Lower shell of a floor robot's 120 V dock. Datum: floor under the parked robot's centre; y toward the wall, z up.

The robot's round tail, radius 163, backs in. It needs openings there for:
- dust, 26.6 x 19.2, at x 0, z 38
- refill, 9 across, at x -50, z 62
- three lenses, 7 across, at x 0 and ±11, z 62
- two contacts at x ±35, z 34
- three wash fittings, 7 across, at x 0 and ±12, z 17
- warm air at x 60, z 15 to 20, and at x -60, z 15 to 17.5

Inside stand a blower, 92 across, at (92, 218), on a rubber seat 68 across; a power supply at (0, 239); and a relay at (-88, 246). A 20 V dryer at (-75, 184) blows the warm air, which it draws in through the floor. Water hoses share the space and may leak.

The upper body, 310 wide and ending at y 269, sits at z 110, is held at (±137, 128) and (±136, 252), and presses with 50 N. Ramp hooks, 8 x 3, rise at (±137, 109.5). Feet hold the underside at z 3. 100,000 a year.

Mains parts and leaking hoses in one shell decide this part. It is moulded in flame-retardant ABS, open at the top, so that one core forms the whole inside and what stands in it is fitted from above.

A partition from floor to rim separates the blower, supply and relay from the hoses. Both its faces lean 0.6 degrees for the core, so it is 3.4 thick at the foot and 1.2 at the rim. Six slots in the floor drain the hose side and let in the dryer's air.

The bay's wall has a radius of 166 at the rim, which leaves at least 3 mm round the robot's tail, and opens to 168 at the foot. Slides form its ports, and the exhaust slots and cord hole in the back.

Outer walls and floor are 3 thick. The four posts for the upper body are 16.4 across and cored from below to 2 mm walls, so they do not sink. A ring of 67 bore grips the blower's rubber seat. Slots of 8.4 x 4.2 take the ramp's hooks.

The part in CadQuery (millimetres):

```python
"""Dock housing."""

import math
import cadquery as cq

WALL = 2
DOCK_WALL = 3
DRAFT = 1
RIB_DRAFT = 0.6
COVE = WALL / 2
DOCK_COVE = DOCK_WALL / 2
PLAY = 0.2
BOSS = 6.4
PILOT = 2.3
GRIP = 7.6
GLUE = 0.1  # play of a glued seat
RAMP_H = 8
REFILL = (-50, 54)
PORT_D = 9
LENSES, LENS_D = [(x, 54) for x in (-11, 0, 11)], 7  # left and right for homing, the middle one for orders
PLATE_ANGLES = (78, 102)
DOCK_X = 157
DOCK_Y = (38, 271)
DOCK_R = (42, 26)
DOCK_DRAFT = 0.6
FOOT_H, BODY_Z, DOCK_Z = 3, 110, 296
CHEEK_Y, BAY_R = 92, 166
SEAM_Y, SEAM_W, SEAM_DEPTH = 172, 1.2, 0.5
HOUSING_TOP = FOOT_H + DOCK_WALL
DOCK_TOWERS = [(-137, 128), (137, 128), (-136, 252), (136, 252)]
HOOK_X, HOOK_W, HOOK_Y, HOOK_T = 137, 8, 108, 3
WASH_X = (-12, 12)
WASH_Z = 17
WASH_D = 7
DUST_Z = RAMP_H + 30
BLOWER = (92, 218)
BLOWER_D = 92
DOCK_VENTS = [(40, 120, z, z + 4) for z in range(24, 72, 8)]
CORD_AT = (-112, 84)
SUPPLY, SUPPLY_HOLES, DEVICE_Z = (0, 239), (69.9, 44.5), HOUSING_TOP + 8
RELAY = (-88, 246)
RELAY_HOLES = [(RELAY[0] + x, RELAY[1]) for x in (-24, 24)]
MAINS_ROOM, PARTITION_T = [(-170, 0, 227.4, 290), (-42.6, 170, 212.6, 290)], 3.4
GALLERY_SLOTS = [(x, x + 3, 148, 184) for x in (-144, -136, -128, -120)] + [(x, x + 3, 142, 164) for x in (117, 125)]
DRYER_SLOTS = [(-74, -46, 15, 17.5), (46, 74, 15, 20)]  # one over each mop; the nearer is the narrower, which shares the air evenly
CONTACT_BOSS_R, CONTACT_Z = 180, 33


def polar(r, angle):
    return (r * math.cos(math.radians(angle)), r * math.sin(math.radians(angle)))


def lean(height, draft=DRAFT):
    return abs(height) * math.tan(math.radians(draft))


CONTACT_SCREWS = [polar(CONTACT_BOSS_R, a) for a in PLATE_ANGLES]
SUPPLY_SCREWS = [(SUPPLY[0] + i * SUPPLY_HOLES[0] / 2, SUPPLY[1] + j * SUPPLY_HOLES[1] / 2) for i in (-1, 1) for j in (-1, 1)]


def slabs(spans, r=0):
    sketch = cq.Sketch()
    for x0, x1, y0, y1 in spans:
        sketch = sketch.push([((x0 + x1) / 2, (y0 + y1) / 2)]).rect(x1 - x0, y1 - y0).reset()
    return sketch.vertices().fillet(r).reset() if r else sketch


def pad(sketch, z0, z1, draft=DRAFT):
    """Extrudes the sketch from z0, where it has its size, to z1, narrowing by the draft."""
    return cq.Workplane("XY", origin=(0, 0, z0)).placeSketch(sketch).extrude(z1 - z0, taper=draft)


def cone(d, z0, z1, draft=DRAFT):
    """A round pad on the z axis."""
    return cq.Workplane(
        obj=cq.Solid.makeCone(d / 2, d / 2 - lean(z1 - z0, draft), abs(z1 - z0), cq.Vector(0, 0, z0), cq.Vector(0, 0, z1 - z0))
    )


def spread(body, centres):
    """A copy of the body at each centre."""
    shape = body.val()
    return cq.Workplane("XY").pushPoints(centres).eachpoint(lambda loc: shape.moved(loc))


def coved(room, r):
    """The air in a moulding, open at its top: its upright corners are rounded, then all round its floor."""
    # the rear corners, beyond y = 240, are round already
    room = room.edges().filter(lambda e: e.BoundingBox().zlen > 1 and e.Center().y < 240).fillet(1.2 * r)
    return room.faces("<Z").edges().fillet(r)


def bosses(body, centres, root, top):
    """Screw bosses on a wall whose face lies at root, cored down into it: straight where the screw grips, drafted beyond."""
    grip = cq.Workplane("XY", origin=(0, 0, top)).pushPoints(centres).circle(PILOT / 2).extrude(-GRIP)
    return (
        body.union(spread(cone(BOSS, root - 0.5, top, RIB_DRAFT), centres))
        .cut(grip)
        .cut(spread(cone(PILOT, top - GRIP, root - 0.6, RIB_DRAFT), centres))
    )


def dock_plan(inset=0):
    x, front, rear = DOCK_X - inset, DOCK_Y[0] + inset, DOCK_Y[1] - inset
    return (
        slabs([(-x, x, front, rear)])
        .vertices("<Y")
        .fillet(DOCK_R[0] - inset)
        .reset()
        .vertices(">Y")
        .fillet(DOCK_R[1] - inset)
        .reset()
    )


def housing_form(inset, bottom):
    """The lower housing, with the parking bay taken out of its front."""
    form = pad(dock_plan(lean(DOCK_Z - BODY_Z, DOCK_DRAFT) + inset), BODY_Z, bottom, DOCK_DRAFT)
    more = lean(BODY_Z - bottom) + inset
    front = pad(slabs([(-200, 200, -200, CHEEK_Y + more)]), bottom, BODY_Z)
    return form.cut(front).cut(cone(2 * (BAY_R + more), bottom, BODY_Z))


def bay_ports():
    """The openings in the bay's wall."""
    start, reach = 60, 60 - 171.5
    slots = [(x - 8, x + 8, CONTACT_Z, CONTACT_Z + 2) for x, _ in (polar(BAY_R + 2, a) for a in PLATE_ANGLES)]
    # the dust's way from the robot's port
    dust_way = slabs([(-13.2 - GLUE, 13.2 + GLUE, DUST_Z - 9.5 - GLUE, DUST_Z + 9.5 + GLUE)], 3 + GLUE)
    return (
        cq.Workplane("XZ", origin=(0, start, 0))
        .placeSketch(slabs(slots + DRYER_SLOTS), dust_way)
        .extrude(reach)
        .pushPoints([(REFILL[0], RAMP_H + REFILL[1])])
        .circle(PORT_D / 2)
        .extrude(reach)
        .pushPoints([(x, RAMP_H + z) for x, z in LENSES])
        .circle(LENS_D / 2)
        .extrude(reach)
        .pushPoints([(x, WASH_Z) for x in (0, *WASH_X)])
        .circle(WASH_D / 2)
        .extrude(reach)
    )


def mains_room(more, z0, z1):
    """Round the supply, the relay and the blower."""
    room = spread(cone(BLOWER_D + 4 + 2 * more, z0, z1, RIB_DRAFT), [BLOWER])
    for x0, x1, y0, y1 in reversed(MAINS_ROOM):
        room = room.union(pad(slabs([(x0 - more, x1 + more, y0 - more, y1 + more)]), z0, z1, RIB_DRAFT))
    return room


def rear_ports():
    """Exhaust slots and the cord's hole."""
    start, reach = 310, 310 - 264.5
    vents = cq.Workplane("XZ", origin=(0, start, 0)).placeSketch(slabs(DOCK_VENTS, 1.5)).extrude(reach)
    at_cord = cq.Workplane("XZ", origin=(CORD_AT[0], start, CORD_AT[1]))
    return vents.union(at_cord.circle(5).extrude(reach).intersect(at_cord.rect(12, 9).extrude(reach)))


def hollow_towers(body, centres, floor, top, d):
    """Tall posts with a cove round their roots, cored from below, with a screw boss on each."""
    shoulder, root = top - 9, floor + DOCK_WALL
    tower = (
        cq.Workplane("XY", origin=(0, 0, root))
        .circle(d / 2 + COVE + 0.2)
        .extrude(-COVE)
        .union(cone(d, root - 0.5, shoulder))
        .edges(cq.selectors.RadiusNthSelector(1))
        .fillet(COVE)
    )
    core = cone(d - 2 * WALL, floor, shoulder - WALL).faces(">Z").edges().fillet(COVE)
    body = body.union(spread(tower, centres)).cut(spread(core, centres))
    return bosses(body, centres, shoulder, top)


def blower_ring():
    """Ring for the blower's cradle, with a cove on both sides of its root."""
    root, top = HOUSING_TOP - 0.5, HOUSING_TOP + 12
    wall = cone(71, root, top, RIB_DRAFT).cut(cone(67 + 2 * lean(top - root, RIB_DRAFT), top, root, RIB_DRAFT))
    ring = (
        cq.Workplane("XY", origin=(0, 0, HOUSING_TOP))
        .circle(71 / 2 + COVE + 0.2)
        .circle(67 / 2 - COVE - 0.2)
        .extrude(-COVE)
        .union(wall)
        .edges("%CIRCLE")
        .filter(lambda e: abs(e.Center().z - HOUSING_TOP) < 1e-3 and 33 < e.radius() < 36)
        .fillet(COVE)
    )
    return spread(ring, [BLOWER])


housing = housing_form(0, FOOT_H)

# A partition from floor to roof shuts the mains parts off from the hoses, whose gallery drains through the dryer's intake slots
inside = housing_form(DOCK_WALL, HOUSING_TOP)
gallery = inside.cut(mains_room(PARTITION_T, HOUSING_TOP - 0.5, BODY_Z))
mains = inside.intersect(mains_room(lean(BODY_Z - HOUSING_TOP, RIB_DRAFT), BODY_Z, HOUSING_TOP - 0.5))
housing = housing.cut(coved(gallery, DOCK_COVE)).cut(coved(mains, DOCK_COVE))


def vee(side, z):
    """The seam's section at height z."""
    face = DOCK_X - lean(DOCK_Z - z, DOCK_DRAFT)
    points = [(face - SEAM_DEPTH, 0), (face + SEAM_DEPTH, -SEAM_W), (face + SEAM_DEPTH, SEAM_W)]
    return cq.Wire.makePolygon([cq.Vector(side * x, SEAM_Y + y, z) for x, y in points], close=True)


for side in (1, -1):  # the seam down each side
    seam = cq.Solid.makeLoft([vee(side, FOOT_H - 1), vee(side, BODY_Z + 1)], True)
    housing = housing.cut(cq.Workplane(obj=seam))

housing = housing.cut(pad(slabs(GALLERY_SLOTS, 1), HOUSING_TOP, FOOT_H, 0))
housing = hollow_towers(housing, DOCK_TOWERS, FOOT_H, BODY_Z, 16.4)
housing = hollow_towers(housing, CONTACT_SCREWS, FOOT_H, CONTACT_Z, 11)
housing = bosses(housing, SUPPLY_SCREWS + RELAY_HOLES, HOUSING_TOP, DEVICE_Z)
housing = housing.union(blower_ring())

hooks = [(x - HOOK_W / 2 - PLAY, x + HOOK_W / 2 + PLAY, HOOK_Y - PLAY, HOOK_Y + HOOK_T + 1) for x in (-HOOK_X, HOOK_X)]
housing = housing.cut(pad(slabs(hooks), HOUSING_TOP + DOCK_COVE, FOOT_H, RIB_DRAFT))
housing = housing.cut(bay_ports()).cut(rear_ports())

result = housing
```
